Turning the scriber's grip 90° counter-clockwise must lift the cutter shaft 0.7 mm. This part carries the grip and rides on the cam.

Origin: turning axis, underside; y rearward, z up, handle down.
- Quill: 6.96 mm journal, up to z 13.
- Cam plate: 33 mm across, face at z −0.2. Three 3 mm balls, held in your part, reach z −1.2 on a 26 mm circle at −65°, 45° and 155° from x.
- Stop post: 4 mm tip on that circle at −90°, up to z 2.4. It stops both ends of the turn.
- Shaft: 3 mm tail; its 6 mm clip bears at z 16.8.
- Grip: rests at z 7.8. Socket 9.04 x 16.04 mm, round-ended, long in y, centred at y −2. M3 screw from −x at y −6.5, z 12.3.

Hand loads: 100 N down at 40 mm, 3 N·m turning. Isopropanol wipes. 200 yearly.

Only the balls rub on the cam, so the cone can stay soft. It is turned from 303 stainless, which cuts freely and stands isopropanol; tenon, slot and pockets are milled.

Each 2.97 mm pocket grips its ball by 0.03 mm and is 1.8 mm deep, which leaves 1.2 mm standing out. The stop slot and a pocket's width together block 121° of the ball circle. Balls spaced evenly at 120° would break into the slot, hence the uneven angles.

The 7 mm bore is 14 mm deep. That leaves 1 mm above the quill, so the balls carry the downward load and not the quill's end. With the handle lifted, about 12 mm of journal still guides it: 6 x 4000 / (7 x 12²) = 24 MPa at the edges.

The slot is 2.8 mm deep, 0.4 mm more than the post's tip needs. Lifted, the tip still reaches 1.7 mm in.

A 9 x 16 mm tenon, 9 mm high, takes the grip's torque, and the M3 thread runs across it. A 3.3 mm hole passes the shaft but not its clip.

CAD program (CadQuery, mm):

```python
"""Handle cone."""

from math import cos, degrees, radians, sin
import cadquery as cq

POST_R = 13
HANDLE_D = 33
CAM_GAP = 0.2
CONE_H, CONE_TOP_D, CONE_RISE = 7.8, 26, 4
JOURNAL_D = 7
JOURNAL_BORE_L = 14
LIFT, LIFT_TURN = 0.7, 90
BALL_D, BALL_R, BALL_ANGLES, BALL_POCKET = 3, 13, (-65, 45, 155), 2.97  # spaced to clear the stop slot
DETENT = 0.2
CREST = 0.1
TRACK_DEPTH = CREST + DETENT + LIFT
POCKET_DEPTH = BALL_D - TRACK_DEPTH - CAM_GAP
PIN_D = 4
SLOT_W = 4.4
SLOT_DEPTH = 2.8
TAIL_CLEAR = 3.3
TENON_W, TENON_L, TENON_H, TENON_Y = 9, 16, 9, -2  # keys the grip to the cone
M3 = 3
GRIP_SCREW = (-6, -6.5, 4.5)
RUN = 0.04
PRESS = 0.012
EDGE = 0.3


def polar(r, angle):
    return r * cos(radians(angle)), r * sin(radians(angle))


def turned(*profile):
    """A round piece from its half section, (radius, z)."""
    return cq.Workplane("XZ").polyline(profile).close().revolve(360, (0, 0, 0), (0, 1, 0))


def stop_slot():
    slack = degrees((SLOT_W - PIN_D - PRESS - RUN) / 2 / POST_R)
    start, middle, end = 270 - LIFT_TURN + slack, 270 - LIFT_TURN / 2, 270 - slack
    inner, outer = POST_R - SLOT_W / 2, POST_R + SLOT_W / 2
    return (
        cq.Workplane("XY")
        .moveTo(*polar(outer, start))
        .threePointArc(polar(outer, middle), polar(outer, end))
        .tangentArcPoint(polar(inner, end), relative=False)
        .threePointArc(polar(inner, middle), polar(inner, start))
        .tangentArcPoint(polar(outer, start), relative=False)
        .close()
        .extrude(SLOT_DEPTH)
    )


r = HANDLE_D / 2
height = CONE_H + TENON_H

tenon = cq.Workplane("XY").center(0, TENON_Y).slot2D(TENON_L, TENON_W, 90).extrude(height)
journal = cq.Workplane("XY").circle(JOURNAL_D / 2).extrude(JOURNAL_BORE_L)
tail = cq.Workplane("XY").circle(TAIL_CLEAR / 2).extrude(height)
pockets = (
    cq.Workplane("XY")
    .pushPoints([polar(BALL_R, a) for a in BALL_ANGLES])
    .circle(BALL_POCKET / 2)
    .extrude(POCKET_DEPTH)
)
x, y, z = GRIP_SCREW
grip_screw = cq.Workplane("YZ", origin=(x, y, z + CONE_H)).circle(M3 / 2).extrude(HANDLE_D, both=True)

result = (
    turned((0, 0), (r - EDGE, 0), (r, EDGE), (r, CONE_H - CONE_RISE), (CONE_TOP_D / 2, CONE_H), (0, CONE_H))
    .union(tenon)
    .cut(journal)
    .cut(tail)
    .cut(pockets)
    .cut(grip_screw)
    .cut(stop_slot())
)
```
